A drone's video unit runs hot and stands on an insulating plate 2 mm thick. This part leads its heat through the plate into the air below; we need 500 a year.

The plate has a stepped opening, centred under the unit. The upper step is a hexagon 23.8 mm long and 13.5 mm wide with 12 mm flats, its corners rounded to 1.2 mm, and is 1 mm deep. Below that the opening is 1.2 mm smaller all round. The unit lies on plate and heat sink together, on thermal paste, so your upper face must end flush with the plate's. The step's depth varies a little from plate to plate.

The craft flies along the hexagon's length. The ground is 9.4 mm below the plate's upper face; stay at least 3 mm above it.

Flushness comes first. The flange is 0.85 mm thick in a 1 mm step and 0.15 mm smaller all round. Epoxy fills the gap and takes up the step's tolerance while the sink cures face down on a flat plate.

Aluminium 6061 conducts heat better than the stronger grades, and strength isn't needed here. The sink is milled: outline, body and fins from one side, the contact face from the other.

The body goes through the opening with the same 0.15 mm of play and reaches 3.4 mm below the flange. Its lowest point is 4.25 mm under the plate's upper face, so 5.15 mm above the ground. Three grooves, 2 mm wide and 2.4 mm deep, leave four fins of 1.2 mm. They run along the flight direction, so that air passes between them. Above the grooves 1.85 mm of solid metal spreads the heat.

The part in OpenSCAD (millimetres):

```openscad
// Heat sink. Flange above z = 0, finned body below it.

$fn = 96;
eps = 0.01;

edge_chamfer = 0.3;
corner_r = 1.2;
sink_l = 23.8;
sink_flat = 12;
sink_w = 13.5;
sink_ledge = 1.2;
sink_rebate = 1;
sink_play = 0.15;  // the epoxy's bond line, round the flange and under it, where it takes up the rebate's tolerance
sink_flange_t = sink_rebate - sink_play;
sink_body_h = 3.4;
sink_fin_h = 2.4;
sink_groove_w = 2;
sink_groove_pitch = 3.2;
sink_grooves = 3;

// The six-sided rebate, or a smaller outline inside it.
module sink_outline(inset = 0) {
    offset(r = corner_r)
        offset(delta = -inset - corner_r)
            polygon([
                [sink_l / 2, 0],
                [sink_flat / 2, sink_w / 2],
                [-sink_flat / 2, sink_w / 2],
                [-sink_l / 2, 0],
                [-sink_flat / 2, -sink_w / 2],
                [sink_flat / 2, -sink_w / 2]
            ]);
}

// Flange, chamfered round its upper face.
module flange() {
    hull() {
        linear_extrude(sink_flange_t - edge_chamfer)
            sink_outline(sink_play);
        linear_extrude(sink_flange_t)
            offset(delta = -edge_chamfer)
                sink_outline(sink_play);
    }
}

// Body, chamfered round its lower face.
module body() {
    hull() {
        translate([0, 0, -sink_body_h + edge_chamfer])
            linear_extrude(sink_body_h - edge_chamfer + eps)
                sink_outline(sink_ledge + sink_play);
        translate([0, 0, -sink_body_h])
            linear_extrude(sink_body_h)
                offset(delta = -edge_chamfer)
                    sink_outline(sink_ledge + sink_play);
    }
}

module grooves() {
    for (i = [0 : sink_grooves - 1])
        translate([
            -sink_l / 2,
            (i - (sink_grooves - 1) / 2) * sink_groove_pitch - sink_groove_w / 2,
            -sink_body_h - eps
        ])
            cube([sink_l, sink_groove_w, sink_fin_h + eps]);
}

difference() {
    union() {
        flange();
        body();
    }
    grooves();
}
```
